Two arms, left and right, swing round a dolly's crossbar and draw it in. Datum is the upright pivot, with x forward and y outward when open. A hub of 15.85 diameter is soldered in there. Two track rollers, 27 in diameter, stand on top at (0, 34) and (9, 66), on M10 x 1 studs with 13 mm of thread and 5 mm nuts below. An actuator works a soldered bush of 11.85 at (37, 12).

The arm swings 129 degrees, with its -x side leading. Only the rollers may touch the crossbar: it can sit 8 mm higher or lower, and no part of the arm may get under it. If something jams, the torque reaches 32 N m. Dry warehouse. 80 a year.

All the features lie in one plane, so the arm is a single laser-cut plate of S235, 6 mm thick. With a 5 mm nut that uses 11 of the stud's 13 mm of thread. Flat also means one part serves both sides: turned over, with hub and rollers fitted to the other face, it is the opposite arm.

The leading edge decides the shape. Round each roller it stays inside the 13.5 mm radius, and between them it dips back to about x = -1, so the crossbar always meets a roller first and the plate can't slide under it.

The trailing side is free, so I fill it out towards the crank. A jam puts 32 N m / 0.067 m = 480 N on the outer roller. Midway between the rollers the plate is still about 36 mm wide, and the bending stress is under 10 MPa. Holes are 16 and 12 for the soldered pieces, which leaves a 0.15 mm solder gap on the diameter, and 10.5 for the studs.

The model, in build123d:

```python
"""Latch arm."""

from functools import cache
from build123d import *

X, Y, Z = Vector(1, 0, 0), Vector(0, 1, 0), Vector(0, 0, 1)
CLEAR = {3: 3.4, 4: 4.5, 5: 5.5, 6: 6.6, 8: 9, 10: 10.5}  # clearance holes for screws
LATCH_T = 6
HUB_D = 16
LATCH_ROLLERS = [(0, 34), (9, 66)]
CRANK = (37, 12)
CRANK_BUSH_D = 12
CUT = Mode.SUBTRACT


def push(sketch, axis, span, mode=Mode.ADD):
    """Extrudes a sketch from one end of span to the other."""
    plane, way = {"x": (Plane.YZ, X), "y": (Plane.XZ, Y), "z": (Plane.XY, Z)}[axis]
    extrude(Pos(way * min(span)) * plane.location * sketch, max(span) - min(span), dir=way, mode=mode)


def outline(corners):
    """A polygon; a third number rounds that corner."""
    with BuildSketch() as shape:
        Polygon(*[c[:2] for c in corners], align=None)
        for u, v, r in [c for c in corners if len(c) > 2 and c[2]]:
            fillet(shape.vertices().sort_by_distance((u, v, 0))[0], r)
    return shape.sketch


def plate(axis, span, corners, mode=Mode.ADD):
    push(outline(corners), axis, span, mode)


def rounds(axis, span, d, places=((0, 0),), mode=Mode.ADD):
    with BuildSketch() as circles:
        with Locations(*places):
            Circle(d / 2)
    push(circles.sketch, axis, span, mode)


def holes(axis, span, d, places=((0, 0),)):
    rounds(axis, span, d, places, CUT)


@cache
def make_latch_arm():
    (_, near), (x, far), (cx, cy) = *LATCH_ROLLERS, CRANK
    leading = [(x - 8, far + 11, 10), (x - 11, far - 3, 8), (0, (near + far) / 2, 8), (-11, near + 6, 8)]
    with BuildPart() as arm:  # its leading edge stays within the rollers, so it never passes under the crossbar
        plate("z", (0, LATCH_T), [(-14, -14, 13), (10, -14, 13), (cx + 13, cy - 10, 11), (cx + 13, cy + 10, 11), (x + 13, far + 11, 10), *leading])
        holes("z", (0, LATCH_T), HUB_D)
        holes("z", (0, LATCH_T), CLEAR[10], LATCH_ROLLERS)
        holes("z", (0, LATCH_T), CRANK_BUSH_D, [CRANK])
    return arm.part


result = make_latch_arm()
```
